Across the front and the back of a two-room dog kennel, a sill spans the 1,060 mm between the corner posts, forms the lower edge of the openings above it and carries the ends of two lift-out floors. Four angle ledges, with legs 25 mm high, are welded to its inner face from 14 to 39 mm below its top, at 50 and 490 mm either side of the middle, and each brings down 120 N, a quarter of a floor's 450 N load and 32 N own weight; a centre beam is held by two M6 rivet nuts, set after coating in holes drilled 9.2 mm, 20 mm either side of the middle and 19 mm below the top. Waste trays pass beneath, reaching to 53 mm below the top, the sill may sag 2.5 mm without help from any strut, and 4,000 are needed a year.

Sag sets the depth. With 120 N on each ledge and support only at the ends, a 40 x 20 mm tube with a 1 mm wall sags about 1.3 mm; a 20 mm square tube would sag about 7 mm. Forty millimetres also gives the ledges' 25 mm legs a full face to be welded to, and leaves 13 mm above the lifted trays.

The sill is S235 tube, sawn square to 1,060 mm, because both ends butt against the posts and are closed by them. Two 9.2 mm holes go through the inner wall only, 1 mm above the centre line, for the beam's nuts. The outer wall stays whole, so nothing shows or leaks there. The same piece serves front and back, and it is powder coated with its frame.

CAD program (OpenSCAD, mm):

```openscad
// Sill, centred on the origin: length along X, Y up, inner face at -Z.
//
// SILL_TOP, SILL_BOTTOM and BEAM_Z are heights above the ground.

$fn = 96;

WIDTH = 1100;
TUBE = 20;
CORNER = 2;
WALL = 1;
INNER_W = WIDTH - 2 * TUBE;
SILL_TOP = 230;
SILL_H = 40;
SILL_BOTTOM = SILL_TOP - SILL_H;
M6_SEAT = 9.2;
CATCH_H = 4;
BEAM_H = 30;
BEAM_SCREW_X = 20;
BEAM_Z = SILL_TOP - CATCH_H - BEAM_H / 2;
EPS = 0.01;

module rounded_rect(w, h, r) {
    offset(r = r)
        offset(delta = -r)
            square([w, h], center = true);
}

module tube(length, w = TUBE, h = TUBE, wall = WALL) {
    rotate([90, 0, 90])
        linear_extrude(height = length, center = true)
            difference() {
                rounded_rect(w, h, CORNER);
                rounded_rect(w - 2 * wall, h - 2 * wall, CORNER - wall);
            }
}

module screw_holes() {
    for (x = [-BEAM_SCREW_X, BEAM_SCREW_X])
        translate([x, BEAM_Z - SILL_BOTTOM - SILL_H / 2, -TUBE / 2 - EPS])
            cylinder(d = M6_SEAT, h = 2 * WALL + EPS);
}

difference() {
    tube(INNER_W, w = SILL_H);
    screw_holes();
}
```
